Inside the base of our robot arm a cable bundle rises on the vertical main axis. It needs a fixed point under the deck: a bought clamp whose M8 stud, 10 mm long, points away from the axis. The stud's shoulder sits 27 mm from the axis, and its centre line is 30 mm below the deck's underside.

Take the axis and that underside as datums. The deck has a recess 2 mm deep and 24.4 mm wide, with 5 mm corners, from 40.8 to 87.2 mm out. In its floor are two M6 threads, 11 mm deep, at 54 and 76 mm. A tube flange of 38 mm radius hangs 4 mm below the deck. Screw heads on both sides leave 30 mm of width. The table is 102 mm below. Reckon with a 100 N pull on the bundle in any direction. Oily air; 100 a year.

The load is small: 100 N down at the axis, prying about the far end at 87 mm, puts about 240 N into the nearer M6. So the geometry decides, and I mill the block from 6061 bar.

It is 60 mm long, 24 wide and 44 high, and reaches from 27 to 87 mm out. Its top sits in the recess with 0.2 mm each side, so the twisting bundle can't turn it. That width leaves 3 mm to the screw heads beside it. A rebate 14 mm long and 8 high clears the tube's flange by 3 mm at its rim and 2 below.

The M8 thread is in the end face, 12 mm deep for the 10 mm stud, and its drilling stops short of the nearer screw hole. Both M6 screws pass right up through the block from below, with heads sunk 8 mm, so it comes off without disturbing the deck.

The model, in build123d:

```python
"""Clamp block, as it hangs: the main axis is z, the table is z = 0, the deck's underside z = 102, and the block lies toward -x."""

import math
from collections import namedtuple
from types import SimpleNamespace as Features
from build123d import *

LEAD = 0.6
PITCH = {2: 0.4, 3: 0.5, 4: 0.7, 5: 0.8, 6: 1, 8: 1.25, 10: 1.5, 12: 1.75, 16: 2}
TAP_DRILL = {2: 1.6, 3: 2.5, 4: 3.3, 5: 4.2, 6: 5, 8: 6.8, 10: 8.5, 12: 10.2}
CLEARANCE = {2: 2.2, 3: 3.4, 4: 4.5, 5: 5.5, 6: 6.6, 8: 9, 10: 11, 12: 13.5, 16: 18}
COUNTERBORE = {3: 6, 4: 8, 5: 10, 6: 11, 8: 15, 10: 18, 16: 36}
CORD, GROOVE_W, GROOVE_DEPTH = 2, 2.7, 1.5  # face seals
DECK = (102, 122)  # underside, seat of the reducer
CLAMP_HEIGHT = 27
AXIS_CLAMP_Z = 72
RECESS_DEPTH = 2
WAYS = {"+X": Vector(1, 0, 0), "-X": Vector(-1, 0, 0), "+Y": Vector(0, 1, 0), "-Y": Vector(0, -1, 0), "+Z": Vector(0, 0, 1), "-Z": Vector(0, 0, -1)}
CUT = Mode.SUBTRACT


def spot(side, level, a=0, b=0):
    """A point on the face that looks toward side; a and b are its other two coordinates, in the order x, y, z."""
    return Vector({"X": (level, a, b), "Y": (a, level, b), "Z": (a, b, level)}[side[1]])


def facing(side, level, a=0, b=0):
    return Plane(spot(side, level, a, b), x_dir=(0, 1, 0) if side[1] == "X" else (1, 0, 0), z_dir=WAYS[side])


def four(width, height, at=(0, 0)):
    return [(at[0] + i * width / 2, at[1] + j * height / 2) for i, j in ((-1, -1), (1, -1), (1, 1), (-1, 1))]


def rect(a0, a1, b0, b1, r=0):
    return [(a0, b0, r), (a1, b0, r), (a1, b1, r), (a0, b1, r)]


def oblong(width, height, r=0, at=(0, 0)):
    return [(*corner, r) for corner in four(width, height, at)]


def corners(points):
    """For each corner (a, b), (a, b, radius) or (a, b, -chamfer): where the edge before ends, the middle of the arc, and where the next begins."""
    found = []
    for before, here, after in zip(points[-1:] + points[:-1], points, points[1:] + points[:1]):
        size, p = here[2] if len(here) > 2 else 0, Vector(here[:2])
        u, v = (Vector(before[:2]) - p).normalized(), (Vector(after[:2]) - p).normalized()
        half = math.radians(u.get_angle(v)) / 2
        back = size / math.tan(half) if size > 0 else -size
        middle = p + (u + v).normalized() * (size / math.sin(half) - size) if size > 0 else None
        found.append((p + u * back, middle, p + v * back))
    return found


def outline(points):
    """The sketch inside these corners."""
    clockwise = sum(p[0] * q[1] - q[0] * p[1] for p, q in zip(points, points[1:] + points[:1])) < 0
    turns = corners(points[::-1] if clockwise else points)
    with BuildSketch() as sketch:
        with BuildLine():
            for (start, middle, end), following in zip(turns, turns[1:] + turns[:1]):
                if middle is not None:
                    ThreePointArc(start, middle, end)
                elif (end - start).length > 1e-6:
                    Line(start, end)
                if (following[0] - end).length > 1e-6:
                    Line(end, following[0])
        make_face()
    return sketch.sketch


def pad(side, level, points, height, mode=Mode.ADD, taper=0, edge=0):
    """Extrudes an outline from level toward side. edge rounds the far rim, or chamfers it if negative."""
    plane = facing(side, level)
    flat = [(*tuple(plane.to_local_coords(spot(side, level, *p[:2])))[:2], *p[2:]) for p in points]
    solid = extrude(outline(flat), height, taper=taper, mode=Mode.PRIVATE).solid()
    rim = solid.faces().sort_by(Axis.Z)[-1].edges()
    if edge:
        solid = solid.fillet(edge, rim) if edge > 0 else solid.chamfer(-edge, None, rim)
    add(solid.moved(plane.location), mode=mode)


Flat = namedtuple("Flat", "side level points height")  # all that stands above level inside the outline
Bore = namedtuple("Bore", "side level d depth at lead", defaults=((0, 0), 0))
Groove = namedtuple("Groove", "side level d at", defaults=((0, 0),))  # for an O-ring of bore d
Holes = namedtuple("Holes", "side level spots d depth blind thread pitch thread_depth sink_d sink reamed point lead", defaults=(False, 0, 0, 0, 0, 0, False, 140, 0))


def clear(side, level, spots, size, depth, sink=0):
    """Through holes for screws, counterbored by sink."""
    return Holes(side, level, spots, CLEARANCE[size], depth, sink_d=COUNTERBORE[size] if sink else 0, sink=sink)


def tapped(side, level, spots, size, depth, through=False, pitch=0):
    """Tapped holes; a blind one is drilled three pitches deeper."""
    drill, pitch = size - pitch if pitch else TAP_DRILL[size], pitch or PITCH[size]
    return Holes(side, level, spots, drill, depth + (0 if through else 3 * pitch), not through, size, pitch, depth)


def hole_section(h):
    steps = [(h.sink_d, h.sink)] * bool(h.sink) + [(h.thread, h.thread_depth)] * bool(h.thread)
    steps += [(h.d, h.depth)] * (h.depth > h.thread_depth) + [(h.d - 0.2, h.depth + 1)] * (h.reamed and h.blind)
    section, top = [(0, 0)], 0
    for d, depth in steps:
        section += [(d / 2, -top), (d / 2, -depth)]
        top = depth
    if h.lead:
        section[1:2] = [(steps[0][0] / 2 + h.lead, 0), (steps[0][0] / 2, -h.lead)]
    return section + [(0, -top - h.blind * steps[-1][0] / 2 / math.tan(math.radians(h.point / 2)))]


def machine(*features):
    """Cuts features, or named sets of them, into the piece that is being built."""
    for f in features:
        if isinstance(f, Features):
            machine(*vars(f).values())
        elif isinstance(f, Flat):
            pad(f.side, f.level, f.points, f.height, CUT)
        else:
            if isinstance(f, Bore):
                mouth = [(f.d / 2 + f.lead, 0)] * bool(f.lead) + [(f.d / 2, -f.lead)]
                section, spots = [(0, 0), *mouth, (f.d / 2, -f.depth), (0, -f.depth)], [f.at]
            elif isinstance(f, Groove):
                section, spots = rect((f.d + CORD - GROOVE_W) / 2, (f.d + CORD + GROOVE_W) / 2, -GROOVE_DEPTH, 0), [f.at]
            else:
                section, spots = hole_section(f), f.spots
            tool = revolve(Plane.XZ * outline(section), Axis.Z, mode=Mode.PRIVATE)
            with Locations(*[facing(f.side, f.level, *s) for s in spots]):
                add(tool, mode=CUT)


BLOCK_L, BLOCK_W, BLOCK_CORNER, BLOCK_HOLES = 60, 24, 5, [(-54, 0), (-76, 0)]  # the clamp block lies between two of the reducer's screws
BLOCK_AT, BLOCK_Z = (-CLAMP_HEIGHT - BLOCK_L / 2, 0), (AXIS_CLAMP_Z - BLOCK_W / 2, DECK[0] + RECESS_DEPTH)
BLOCK_REBATE = (14, 8)  # room for the cable tube's flange
BLOCK_SOLE_L, BLOCK_SOLE_AT = BLOCK_L - BLOCK_REBATE[0], (BLOCK_AT[0] - BLOCK_REBATE[0] / 2, 0)
BLOCK_OUTLINE, BLOCK_SOLE = oblong(BLOCK_L, BLOCK_W, BLOCK_CORNER, BLOCK_AT), oblong(BLOCK_SOLE_L, BLOCK_W, BLOCK_CORNER, BLOCK_SOLE_AT)
BLOCK_STEP = BLOCK_Z[1] - BLOCK_REBATE[1]
CLAMP_BLOCK = Features(
    holes=clear("-Z", BLOCK_Z[0], BLOCK_HOLES, 6, BLOCK_Z[1] - BLOCK_Z[0], sink=8),
    clamp_thread=tapped("+X", -CLAMP_HEIGHT, [(0, AXIS_CLAMP_Z)], 8, 12),
)

with BuildPart() as part:
    pad("+Z", BLOCK_Z[0], BLOCK_OUTLINE, BLOCK_STEP - BLOCK_Z[0])
    pad("+Z", BLOCK_STEP, BLOCK_SOLE, BLOCK_REBATE[1], edge=-LEAD)
    machine(CLAMP_BLOCK)

result = part.part
```
